This is the floor of a treadmill's front bay, which carries the belt motor and electrics. x is from the centre line, y from the deck's datum, in mm.

- Joins side tubes at x ±350 and a front tube at y 2250.
- Motor: 28 kg, belt pull 1 kN, four M8 at x 30/170, y 1835/2025.
- M4, for feet 2 thick: (123/307, 2124.5/2225.5), (3/97, 2180), (-104.5/-45.5, 2100), (-107/-43, 2205), (-27/87, 2075), (-20, 2225).
- M4, guards: (272, 1796/1820), (243, 1823/2037), (322, 2037).
- M3, boards: (-335/-245, 1835/1915/1995), (-330/-250, 2040/2130).
- Actuator needs x -170 ±45, y 1925 to 2150. Its two cheeks join here ahead of that, outer faces ±21.5.
- Clear: belt guard, x 283 to 324.5 up to y 1833; leads, x -310 to -240 at y 1800; drain, up to y 1770.
- A 32 conduit hangs beneath at y 1800, x -215 to 225.
- Units are serviced from above. 60 yearly.

One flat plate does it, laser-cut from 6 mm S235 and welded between the tubes. The thickness comes from the screws: an M4 x 8 through a 2 mm foot finds 6 mm of thread, over eight pitches, so every unit comes off from above with no nut below. The motor's four holes are 11 mm, for M8 rivet nuts.

The outline follows the neighbours. A slot 90 mm wide lets the actuator through and narrows to 43 mm ahead of it, where its edges meet the cheeks' outer faces for welding. The right rear corner is cut back to y 1835 for the belt guard, the left one to y 1824 for the rising leads. Between them the plate runs back to y 1785, so that the conduit can be welded beneath it and the drain stays 15 mm clear.

Two rounded windows, under the motor and under the inverter, complete it. The small holes are tapped in a jig.

CAD program (build123d, mm):

```python
"""Bay floor."""

from math import acos, sin, tan
from build123d import *

RIVET_HOLE = {4: 6, 5: 7, 8: 11}
DECK_IN = 350
BAY_T = 6
BAY_Y = (1785, 2250)
CONDUIT_X = (-215, 225)
CONDUIT_Y = 1800
MOTOR_Y = 1930
DUCT_X = (283, 324.5)
DUCT_Y = 1833
DUCT_SCREWS, DRUM_SCREWS = [(272, 1796), (272, 1820)], [(243, 1823), (243, 2037), (322, 2037)]
MOTOR_FEET = [(x, MOTOR_Y + y) for x in (30, 170) for y in (-95, 95)]
ACTUATOR_X = -170
CLEVIS_GAP = 27
CLEVIS_T = 8
SLIDER_W = CLEVIS_GAP + 2 * CLEVIS_T
BAY_UNITS = {"Inverter": ((170, 125, 150), (215, 2175)), "Deck supply": ((80, 110, 70), (50, 2180)), "Contactor": ((45, 70, 80), (-75, 2100)), "Mains filter": ((50, 60, 45), (-75, 2205)),
             "Safety relay": ((100, 23, 120), (30, 2075))}
EARTH_IN_BAY = (-20, 2225)
BOARDS = {"Load cell board": ((100, 170), (-290, 1915)), "Safety board": ((90, 100), (-290, 2085)), "Relief board": ((210, 100), (150, 2535))}


def legs(corners, closed=False):
    """The straights (a, b) and arcs (a, middle, b) of a line through corners (x, y) or (x, y, radius)."""
    spots, marks = [Vector(c[0], c[1]) for c in corners], []
    for k, (here, corner) in enumerate(zip(spots, corners)):
        if len(corner) > 2 and corner[2] and (closed or 0 < k < len(spots) - 1):
            a, b = (spots[k - 1] - here).normalized(), (spots[(k + 1) % len(spots)] - here).normalized()
            half, r = acos(a.dot(b)) / 2, corner[2]
            marks.append((here + a * (r / tan(half)), here + (a + b).normalized() * (r / sin(half) - r), here + b * (r / tan(half))))
        else:
            marks.append((here,))
    out = []
    for mark, after in zip(marks, marks[1:] + marks[:closed]):
        out += [(mark[-1], after[0])] * ((mark[-1] - after[0]).length > 1e-6) + [after] * (len(after) == 3)
    return out


def wire(corners, closed=False):
    return Wire([Edge.make_line(*leg) if len(leg) == 2 else Edge.make_three_point_arc(*leg) for leg in legs(corners, closed)])


def outline(corners, mode=Mode.ADD):
    face = Face(wire(corners, True))
    add(face if face.normal_at().Z > 0 else -face, mode=mode)


def rect(x0, x1, y0, y1, r=0):
    return [(x0, y0, r), (x1, y0, r), (x1, y1, r), (x0, y1, r)]


def about(centre, spots):
    return [(centre[0] + x, centre[1] + y) for x, y in spots]


def both(half):
    """An outline and its mirror image across x = 0."""
    return [*half, *[(-c[0], *c[1:]) for c in half[::-1]]]


def holes(d, spots):
    with Locations(*spots):
        Circle(d / 2, mode=Mode.SUBTRACT)


def plate(t, corners, *drilled, windows=()):
    """A flat piece: its outline (or a disc's diameter), holes as (d, spots), and windows."""
    with BuildPart() as part:
        with BuildSketch():
            outline(corners) if isinstance(corners, list) else Circle(corners / 2)
            for d, spots in drilled:
                holes(d, spots)
            for window in windows:
                outline(window, Mode.SUBTRACT)
        extrude(amount=t)
    return part.part


def unit_screws(size, centre=(0, 0)):
    return about(centre, [(s * (size[0] / 2 + 7), y) for s in (-1, 1) for y in ((-size[1] / 2 + 12, size[1] / 2 - 12) if size[0] >= 150 else (0,))])


def feet_of(units):
    return [spot for size, *centres in units.values() for centre in centres for spot in unit_screws(size, centre)]


def board_screws(name, placed=True):
    (w, h), centre = BOARDS[name]
    return about(centre if placed else (0, 0), [(s * (w / 2 - 5), t * (h / 2 - 5)) for s in (-1, 0, 1) for t in (-1, 0, 1) if (s or w > 150) and (t or h > 150)])


x, y, (rear, nose) = DUCT_X[0] - 1, DUCT_Y + 2, BAY_Y
well = about((ACTUATOR_X, 0), both([(SLIDER_W / 2, nose), (SLIDER_W / 2, 2150), (45, 2150), (45, 1925)]))  # for the actuator and its cheeks

result = plate(BAY_T, [(-DECK_IN, CONDUIT_Y + 24), (CONDUIT_X[0], CONDUIT_Y + 24, 12), (CONDUIT_X[0], rear, 3), (x, rear, 3), (x, y, 2), (DECK_IN, y), (DECK_IN, nose), *well, (-DECK_IN, nose)], (RIVET_HOLE[8], MOTOR_FEET),
             (4, [*feet_of(BAY_UNITS), EARTH_IN_BAY, *DUCT_SCREWS, *DRUM_SCREWS]), (3, board_screws("Load cell board") + board_screws("Safety board")),
             windows=[rect(0, 200, 1880, 1980, 20), rect(145, 285, 2130, 2220, 20)])
```
